One side of a welding robot's forked forearm is an open channel in which two 5 mm motor leads wind round a drum as the wrist swings. It needs a lid that keeps out spatter and dust and survives knocks. The channel's flat rim is 460 mm long, 134 mm high at the root and 116 mm at the nose, which ends 48 mm beyond the wrist axis. Between them its lower edge rises, and 115 mm from that axis toward the root the rim is only 85 mm high. Drum and lead clamp stand 14 mm proud of the rim, and the leads up to 15 mm; a 0.5 mm gasket lies on it. Six M4 threads, 9 mm deep, are in the rim. Measured from the wrist axis, toward the root and upward, they are at (-28, 40), (-27, -44), (177, 67), (231, -9), (362, -40) and (370, 75) mm. We need 300 a year.

Hot spatter rules out most plastics, and a pressed lid would need a die that 300 a year can't justify. A shallow sand casting in A356, moulded open side up, releases easily because its sides slope inward above the rim.

The cover stands 20 mm above its joint face with a crown 4.5 mm thick. That leaves 15.5 mm inside, or 16 with the gasket, so the drum has 2 mm of room and the leads 1 mm.

The joint face is milled flat in one pass, since the gasket is only 0.5 mm thick. Inside, a boss surrounds each screw. The heads sit in 12 mm pockets, 9 mm above the joint. The four pockets away from the nose break out through the sloped side, where a socket head, 4 mm high, would stand up to 0.6 mm proud and could catch on a fixture. So the screws must have button heads, which are 2.2 mm high and stay below the slope. An M4 x 16 screw then enters the forearm by 16 - 9 - 0.5 = 6.5 mm and stays clear of the bottom of its 9 mm thread. At the nose the two screws lie close to the edge, so the outline has round ears there.

CAD program (CadQuery, mm):

```python
"""Left cover. The joint face is at x = 76 and the crown toward +X; the wrist axis is at y = -680, z = 0, with the root toward +Y and +Z up."""

import math
import cadquery as cq

STOCK = 3
CLEAR = {3: 3.4, 4: 4.5, 5: 5.5, 6: 6.6, 8: 9, 10: 11, 12: 13.5, 16: 18}

FORK = [(-268, 84, 28), (-500, 75, 600), (-640, 57, 200), (-728, 56, 44), (-728, -60, 44), (-660, -55, 50), (-580, -18, 150), (-440, -16, 150), (-350, -46, 120), (-268, -50, 28)]
FORK_HALF = 76
COVER_KNEE = 84
COVER_OUT = 96
COVER_NOSE = -716
COVER_WALL = 4.5
NOSE_EAR = 11  # round the two cover screws at the nose
COVER_SCREWS, COVER_SEAT = [(-708, 40), (-707, -44), (-503, 67), (-449, -9), (-318, -40), (-310, 75)], 85


def rim(x, corners):
    """A closed wire through corners (y, z, radius)."""
    points = [cq.Vector(y, z) for y, z, r in corners]
    wire = cq.Workplane("YZ", origin=(x, 0, 0))
    for k, (y, z, r) in enumerate(corners):
        p = points[k]
        a, b = (points[k - 1] - p).normalized(), (points[(k + 1) % len(points)] - p).normalized()
        half = a.getAngle(b) / 2
        start, end = p + a * (r / math.tan(half)), p + b * (r / math.tan(half))
        middle = p + (a + b).normalized() * (r / math.sin(half) - r)
        wire = wire.lineTo(start.x, start.y) if k else wire.moveTo(start.x, start.y)
        wire = wire.threePointArc((middle.x, middle.y), (end.x, end.y))
    return wire.close().val()


def inset(corners, by):
    """The same outline, that much smaller all round."""
    points = [cq.Vector(y, z) for y, z, r in corners]
    out = []
    for k, (y, z, r) in enumerate(corners):
        a, b = (points[k] - points[k - 1]).normalized(), (points[(k + 1) % len(points)] - points[k]).normalized()
        p = points[k] + cq.Vector(-a.y - b.y, a.x + b.x) * (by / (1 + a.dot(b)))
        out.append((p.x, p.y, r - by * math.copysign(1, a.cross(b).z)))
    return out


def loft(*sections):
    """A ruled loft through sections (x, outline, inset)."""
    return cq.Workplane(obj=cq.Solid.makeLoft([rim(x, inset(shape, by)) for x, shape, by in sections], True))


def lathe(profile, at):
    """Revolves a profile of (radius, level) about an axis along X."""
    return (
        cq.Workplane("XY", origin=(0, *at))
        .polyline([(level, -r) for r, level in profile])
        .close()
        .revolve(360, (0, 0), (1, 0))
    )


CROWN = [(max(y, COVER_NOSE), z, r - 5 * (y < COVER_NOSE)) for y, z, r in FORK]


def cover_body():
    """The fork cover, solid."""
    body = loft((FORK_HALF - STOCK, FORK, -0.1), (COVER_KNEE, FORK, 0.3), (COVER_OUT, CROWN, 11))
    body = body.edges().filter(
        lambda e: e.Center().x > COVER_KNEE - 0.1 and abs(e.startPoint().x - e.endPoint().x) < 0.01
    ).fillet(7)
    for at in COVER_SCREWS[:2]:
        ear = lathe([(0, FORK_HALF - STOCK), (NOSE_EAR, FORK_HALF - STOCK), (NOSE_EAR - 0.5, COVER_KNEE + 6), (0, COVER_KNEE + 6)], at)
        body = body.union(ear.faces(">X").edges().fillet(2.5))
    return body


def cover_room():
    """The room inside the cover, round the screw posts."""
    start = FORK_HALF - 20
    room = loft((start, FORK, 5.9), (FORK_HALF - STOCK, FORK, 5.2), (COVER_KNEE - 2, FORK, 5.8), (COVER_OUT - COVER_WALL, CROWN, 13))
    for at in COVER_SCREWS:
        room = room.cut(lathe([(0, start), (8, start), (7.2, FORK_HALF - STOCK), (10, COVER_OUT), (0, COVER_OUT)], at))
    return room


cover = cover_body().cut(cover_room())

# joint face
cover = cover.cut(cq.Workplane("YZ", origin=(FORK_HALF, -498, 12)).rect(472, 156).extrude(-(STOCK + 0.5)))

# screw holes
cover = cover.cut(cq.Workplane("YZ", origin=(FORK_HALF, 0, 0)).pushPoints(COVER_SCREWS).circle(CLEAR[4] / 2).extrude(COVER_OUT - FORK_HALF))

# screw pockets
cover = cover.cut(cq.Workplane("YZ", origin=(COVER_SEAT, 0, 0)).pushPoints(COVER_SCREWS).circle(12 / 2).extrude(COVER_OUT - COVER_SEAT))

result = cover
```
